This link joins a welding robot's shoulder to its elbow, 635 mm away on a parallel axis, and carries two leads of 8 and 9 mm inside from one joint to the other. Measured from the shoulder reducer's output face, which is Ø112 with nine M10 threads on Ø84, the elbow reducer's face lies 12 mm nearer the robot's middle, looks the same way, and is Ø94 with nine M8 threads on Ø72; two Ø28 buffers on the turret, 100 mm from the shoulder axis at 178.5° forward and 108.5° back from upright, end 14 mm short of the shoulder face and must stop the link just past 155° and 85°, with blows of up to 34 kN. It also holds a hard stop pin with a Ø20 × 32 shank, 86 mm from the elbow axis toward the shoulder, and sees peaks of 1,029 N m at the shoulder and 612 N m at the elbow, in 200 robots a year. Opposite each reducer a Ø128 cover closes it with four M5 screws on Ø116, seated 76 mm outside the shoulder reducer's face at the shoulder and 40 mm outside it at the elbow. A 12 mm setting key fixes each axis's zero, in a keyway that starts 77 mm behind the shoulder axis and 64 mm behind the elbow axis with the link upright, and an earth core ends on an M6 screw in the shoulder hub.

Stiffness and the stops decide the material. Aluminium would be lighter, but the pin's seat sees an estimated 310 N/mm² at its edge, which ductile iron bears. A cored sand casting makes the hollow beam in one piece and needs only a pattern and core boxes at this volume.

The beam tapers toward the elbow with 6 mm walls, except for the inner one behind the stops. It is weakest some 160 mm below the elbow axis, where that wall is 6 mm again and the beam about 97 × 68 mm: its section modulus is some 42 cm³, so the full 1,029 N m gives only 25 N/mm², and a 34 kN blow on the elbow's stop pin 34,000 × 86 / 42,000 ≈ 70 N/mm². Each hub has a 4 mm deep seat for its reducer and a Ø104 opening opposite, through which the nine screws are driven and the leads pass.

A solid lug 40 mm wide meets the shoulder buffers. With a lever of about 17 mm, 34 kN bends its root at 34,000 × 17 / (26 × 40² / 6) ≈ 83 N/mm². A solid boss inside backs the elbow's stop pin. Lug and boss both stand on the beam's inner wall, for which 6 mm would be too weak: taken as a clamped plate with a couple at its middle, it would see about 1.9 × 34,000 × 19 / (48 × 6²) ≈ 710 N/mm² round the lug and 1.5 × 34,000 × 16 / (41 × 6²) ≈ 550 N/mm² round the boss, and ductile iron yields at some 320. So this wall is thickened inward to 16 mm across the whole cavity, from each hub's floor to 30 mm past the lug and the boss, and then thins out. The levers grow by 5 mm, which leaves 1.9 × 34,000 × 24 / (48 × 16²) ≈ 126 N/mm² round the lug and 1.5 × 34,000 × 21 / (41 × 16²) ≈ 102 N/mm² round the boss. The cavity stays at least 30 mm deep there, and the leads pass beside the boss.

The model, in FreeCAD:

```python
"""Upper arm. The shoulder axis is x, with 0 in the robot's middle, so the shoulder reducer's output face lies at x = -92; z runs toward the elbow, y to the rear."""

import math
import FreeCAD as App
import Part
from FreeCAD import Vector

UPPER_ARM = 635
LEAD_IN = 0.5
STOCK = 3  # on cast faces that are machined
DRAFT = 1.5
POINT = 0.3  # a drill's cone, in diameters
ZERO_KEY, ZERO_DEPTH, ZERO_PAD = 12, 16, 24
THREAD = {2: 0.4, 2.5: 0.45, 3: 0.5, 4: 0.7, 5: 0.8, 6: 1, 8: 1.25, 10: 1.5, 12: 1.75, 16: 2}
CLEARANCE = {2: 2.4, 2.5: 2.9, 3: 3.4, 4: 4.5, 5: 5.5, 6: 6.6, 8: 9, 10: 11, 12: 13.5, 16: 18}


def polar(r, angle, about=(0, 0)):
    return (about[0] + r * math.cos(math.radians(angle)), about[1] + r * math.sin(math.radians(angle)))


def ring(circle, count, start=0, about=(0, 0)):
    return [polar(circle / 2, start + 360 * k / count, about) for k in range(count)]


def across(x):
    """The plane at x, with u along y and v along z"""
    return App.Placement(Vector(x, 0, 0), App.Rotation(Vector(1, 1, 1), 120))


def outline(corners, plane=App.Placement()):
    """A wire through corners (u, v); a third number rounds the corner."""
    points, ends = [Vector(c[0], c[1], 0) for c in corners], []
    for k, corner in enumerate(corners):
        here, r = points[k], corner[2] if len(corner) > 2 else 0
        if not r:
            ends.append((here, None, here))
            continue
        back = (points[k - 1] - here).normalize()
        on = (points[(k + 1) % len(points)] - here).normalize()
        half = back.getAngle(on) / 2
        cut = r / math.tan(half)
        crown = here + (back + on).normalize() * (r / math.sin(half) - r)
        ends.append((here + back * cut, crown, here + on * cut))
    edges = []
    for (a, crown, b), (following, _, _) in zip(ends, ends[1:] + ends[:1]):
        if crown is not None:
            edges.append(Part.Arc(a, crown, b).toShape())
        if (following - b).Length > 1e-6:
            edges.append(Part.LineSegment(b, following).toShape())
    wire = Part.Wire(edges)
    wire.Placement = plane
    return wire


def turned(profile, at, seam=0):
    """Revolves a profile of (x, radius) about the axis along x through at; seam is the profile's angle from y."""
    centre = Vector(0, *at)
    plane = App.Placement(centre, App.Rotation(Vector(1, 0, 0), seam))
    return Part.Face(outline(profile, plane)).revolve(centre, Vector(1, 0, 0), 360)


def rounded_box(w, h, r, at=(0, 0)):
    return [(at[0] + i * w / 2, at[1] + j * h / 2, r) for i, j in ((-1, -1), (1, -1), (1, 1), (-1, 1))]


def drafted(corners, x, length, taper):
    """A rounded box that rises from the plane at x with draft"""
    inset = abs(length) * math.tan(math.radians(taper))
    u, v = (sum(c[i] for c in corners) / len(corners) for i in (0, 1))
    top = [(a - math.copysign(inset, a - u), b - math.copysign(inset, b - v), r - inset) for a, b, r in corners]
    return Part.makeLoft([outline(corners, across(x)), outline(top, across(x + length))], True, True)


def post(side, start, end, at, d, taper=DRAFT):
    """A round boss with draft; side is 1 toward +x and -1 toward -x."""
    height = abs(end - start)
    return Part.makeCone(d / 2 + height * math.tan(math.radians(taper)), d / 2, height, Vector(start, *at), Vector(side, 0, 0))


def bored(side, level, points, d, depth):
    """Round cuts that go in from a face that looks to that side"""
    return [Part.makeCylinder(d / 2, depth, Vector(level, *p), Vector(-side, 0, 0)) for p in points]


def faced(side, level, d, at, stock=STOCK):
    return bored(side, level + side * stock, [at], d, stock)


def milled(level, size, r, at, depth):
    """A rounded pocket that goes in from +x"""
    return Part.Face(outline(rounded_box(*size, r, at), across(level))).extrude(Vector(-depth, 0, 0))


def keyway(level, radii, about=(0, 0), width=ZERO_KEY, depth=ZERO_DEPTH):
    """A radial slot H7, from its round end out through the rim. An axis has one in either link, out of the welding spatter; at its zero a setting key h6 lies on the flanks of both.
    The key's play of 0.03 leaves the waist 0.015 degrees, the shoulder 0.02 and the elbow 0.025"""
    start, end = radii[0], radii[1] + width / 2
    return milled(level, (end - start, width), 0.87 * width / 2, (about[0] + (start + end) / 2, about[1]), depth)


def zero_pad(radii, about, parting, level):
    """The pad for a keyway behind a hub that lies along x"""
    crest = radii[1] + 1
    pad = rounded_box(ZERO_PAD, ZERO_PAD, 3, (about[0] + crest - ZERO_PAD / 2, about[1]))
    return [drafted(pad, parting, level - parting, 1),
            drafted(pad, parting, math.copysign(4, parting - level), 10)]


def zero_cuts(level, radii, about):
    return [*faced(1, level, ZERO_PAD + 8, (about[0] + radii[1] - 5, about[1]), STOCK + 1), keyway(level, radii, about)]


# Two-stage cycloidal reducers: the carrier and the screws that hold it in its link
SHOULDER_RV = {"carrier": 112, "out": 30, "circle": 84, "size": 10, "grip": 16}
ELBOW_RV = {"carrier": 94, "out": 27, "circle": 72, "size": 8, "grip": 14}
PILOT_DEPTH = 4  # of a carrier in its link
STOP_D = 20
STOP_SEAT = 32
STOP_BOSS = 36

BOND_SIZE, BOND_LENGTH, BOND_GRIP = 6, 10, 1  # it holds the harness's earth core on bare metal; ARM_BOND gives its place in this part
BARREL_LEFT = -62
SHOULDER_ZERO = (77, 95)
ELBOW_ZERO = (64, 80)
ELBOW_FACE = -53  # the elbow reducer's seat
ROOT_IN = BARREL_LEFT - SHOULDER_RV["out"] + PILOT_DEPTH
TIP_IN = ELBOW_FACE - ELBOW_RV["out"] + PILOT_DEPTH
ROOT_OUT, ROOT_R, TIP_OUT, TIP_R = -168, 82, -132, 71
ROOT_SEAT = ROOT_IN - PILOT_DEPTH - SHOULDER_RV["grip"]
TIP_SEAT = TIP_IN - PILOT_DEPTH - ELBOW_RV["grip"]
ARM_PARTING, ARM_WALL, ARM_CORNER = -112, 6, 14
BEAM = [(20, -55, 55, -90, -166), (470, -38, 59, -81, -149), (UPPER_ARM - 20, -32, 60, -78, -129)]  # z, front, back, inner and outer face
LUG = [(-20, 87, 3), (20, 87, 3), (20, 113, 3), (-20, 113, 3)]
LUG_X, LUG_PADS, LUG_PADS_Z = -67, (46, 20), 99
ELBOW_STOP_R = 86
ARM_STOP = (0, UPPER_ARM - ELBOW_STOP_R)
ARM_OPENING, ARM_CORED = 104, 76
ROOT_RIM, TIP_RIM = 10, 8  # under the covers; the upper one is thin enough to be fed through its hub's wall
ARM_PAD_RUN = 30  # a pad inside keeps the wall whole where the upper cover's face is milled into the beam
# Behind the lug and the elbow's stop pin the inner wall is 16 thick, to 30 past them, and then thins out: x, z
STOP_WALLS = [[(-70, 20), (-106, 20), (-103.5, 145), (-82, 203)],
              [(-70, 615), (-94, 615), (-96.4, 500), (-77, 450)]]
ARM_ROOM_END, ARM_WAY_Y, ARM_WAY_D = UPPER_ARM - 54, 36, 26  # the core blunts the edge over which the trunks enter the upper hub
ARM_COVER_D = 128
RELIEF_D, RELIEF = 44, 4.5  # cast into both sides of a hub's floor
ARM_HUBS = [(0, ROOT_IN, ROOT_OUT, ROOT_SEAT, ROOT_R, SHOULDER_RV), (UPPER_ARM, TIP_IN, TIP_OUT, TIP_SEAT, TIP_R, ELBOW_RV)]
ARM_ZEROS = [(0, ROOT_IN, SHOULDER_ZERO), (UPPER_ARM, TIP_IN, ELBOW_ZERO)]
ARM_BOND = (0, -28)  # the arm carries no motor, so an earth core of the trunk ends here
THROUGH = 0.2  # how far a through cut runs out


def arm_cuts():
    cuts = []
    for z, inner, outer, seat, r, unit in ARM_HUBS:
        # they hold the casting on the mill
        cuts += bored(1, inner - PILOT_DEPTH - RELIEF, [(-12, z), (12, z)], 6.6, inner - PILOT_DEPTH - seat - 2 * RELIEF + THROUGH)
    for z, inner, outer, seat, r, unit in ARM_HUBS:
        carrier = unit["carrier"] / 2
        cuts += faced(1, inner, 2 * r + 2, (0, z))
        cuts.append(turned([(inner, 0), (inner, carrier + LEAD_IN), (inner - LEAD_IN, carrier), (inner - PILOT_DEPTH, carrier), (inner - PILOT_DEPTH, 0)], (0, z)))
        cuts += bored(1, inner - PILOT_DEPTH, ring(unit["circle"], 9, 90, (0, z)), CLEARANCE[unit["size"]], unit["grip"] + THROUGH)
        cuts += faced(-1, outer, 2 * r, (0, z), 5)
        cuts += bored(-1, outer, [(0, z)], ARM_OPENING, 11 + THROUGH)
        cuts += faced(-1, seat, ARM_OPENING - 1, (0, z))
        cuts += bored(-1, outer, ring(116, 4, 45, (0, z)), 5, 11 + THROUGH)  # the cover's screws
    cuts.append(milled(ROOT_IN + STOCK, (64, 23), 11, (0, -ROOT_R - 9), 47))  # the gate's pad
    cuts += faced(1, TIP_IN, STOP_BOSS + 8, ARM_STOP)
    for z, inner, radii in ARM_ZEROS:
        cuts += zero_cuts(inner, radii, (0, z))

    # The elbow's stop pin
    floor = TIP_IN - STOP_SEAT
    cuts.append(turned([(TIP_IN, 0), (TIP_IN, STOP_D / 2), (floor, STOP_D / 2), (floor - STOP_D * POINT, 0)], ARM_STOP))

    # The earth core's thread
    pitch, r = THREAD[BOND_SIZE], BOND_SIZE / 2
    core = r - pitch / 2
    end = ROOT_SEAT + BOND_LENGTH - BOND_GRIP + 1.5 * pitch + 0.5
    floor = end + 2 * pitch
    cuts.append(turned([(ROOT_SEAT, 0), (ROOT_SEAT, r), (end, r), (end, core), (floor, core), (floor + 2 * core * POINT, 0)], ARM_BOND))
    return cuts


def beam_section(z, inset):
    (z0, *root), (z1, *tip) = BEAM[:2] if z < BEAM[1][0] else BEAM[1:]
    front, back, inner, outer = (a + (b - a) * (z - z0) / (z1 - z0) for a, b in zip(root, tip))
    front, back, inner, outer, r = front + inset, back - inset, inner - inset, outer + inset, ARM_CORNER - inset
    near, far = (abs(x - ARM_PARTING) * math.tan(math.radians(1.1)) for x in (inner, outer))
    return outline([(inner, front + near, r), (inner, back - near, r), (ARM_PARTING, back), (outer, back - far, r), (outer, front + far, r), (ARM_PARTING, front)],
                   App.Placement(Vector(0, 0, z), App.Rotation()))


def upper_arm_casting():
    arm = Part.makeLoft([beam_section(z, 0) for z, *_ in BEAM], True, True)
    for z, inner, outer, _, r, _ in ARM_HUBS:
        # The seams lie inside the beam and the zero's pad
        arm = arm.fuse(turned([(outer - STOCK, 0), (outer - STOCK, r - 1, r - ARM_COVER_D / 2 + 3), (ARM_PARTING, r), (ARM_PARTING, 0)], (0, z), -90 if z else 90))
        arm = arm.fuse(turned([(ARM_PARTING, 0), (ARM_PARTING, r), (inner + STOCK, r - 1), (inner + STOCK, 0)], (0, z)))
        arm = arm.cut(post(-1, inner + STOCK, inner - PILOT_DEPTH - RELIEF, (0, z), RELIEF_D, 3))
    arm = arm.fuse(drafted(LUG, ROOT_IN - 5, LUG_X - ROOT_IN + 5, 2))
    arm = arm.fuse(drafted(rounded_box(*LUG_PADS, 2, (0, LUG_PADS_Z)), ROOT_IN - 5, LUG_X - ROOT_IN + 2, 2))
    arm = arm.fuse(post(1, TIP_IN - 8, TIP_IN + STOCK, ARM_STOP, STOP_BOSS))
    for z, inner, radii in ARM_ZEROS:
        for pad in zero_pad(radii, (0, z), ARM_PARTING, inner + STOCK):
            arm = arm.fuse(pad)
    return arm.removeSplitter()


def upper_arm_room():
    """The cable way from hub to hub"""
    room = Part.makeLoft([beam_section(z, ARM_WALL) for z in (58, BEAM[1][0], ARM_ROOM_END)], True, True)
    inside, outside, rim = TIP_OUT + ARM_WALL, TIP_OUT - ARM_WALL, UPPER_ARM - TIP_R
    pad = [(inside, UPPER_ARM), (inside, rim), (outside, rim - ARM_PAD_RUN), (outside, UPPER_ARM)]
    front = App.Placement(Vector(0, -TIP_R, 0), App.Rotation(Vector(1, 0, 0), 90))
    for corners in [pad, *STOP_WALLS]:
        room = room.cut(Part.Face(outline(corners, front)).extrude(Vector(0, 2 * TIP_R, 0)))
    for (z, _, outer, seat, r, _), t in zip(ARM_HUBS, (ROOT_RIM, TIP_RIM)):
        room = room.fuse(turned([(outer - STOCK, 0), (outer - STOCK, ARM_CORED / 2), (outer + t, ARM_CORED / 2), (outer + t, r - 8, 6 if z else 12), (seat - STOCK, r - 8, 4), (seat - STOCK, 0)],
                                (0, z), -90 if z else 90))
        room = room.fuse(post(1, seat - STOCK, seat + RELIEF, (0, z), RELIEF_D, 3))
    room = room.fuse(post(1, TIP_OUT + TIP_RIM, TIP_SEAT - STOCK, (ARM_WAY_Y, ARM_ROOM_END), ARM_WAY_D))
    room = room.cut(post(-1, TIP_IN - 2, TIP_IN - STOP_SEAT - 10, ARM_STOP, STOP_BOSS - 2))
    return room.removeSplitter()


arm = upper_arm_casting().cut(upper_arm_room())
arm = arm.cut(arm_cuts()).removeSplitter()

result = arm
Part.show(result)
```
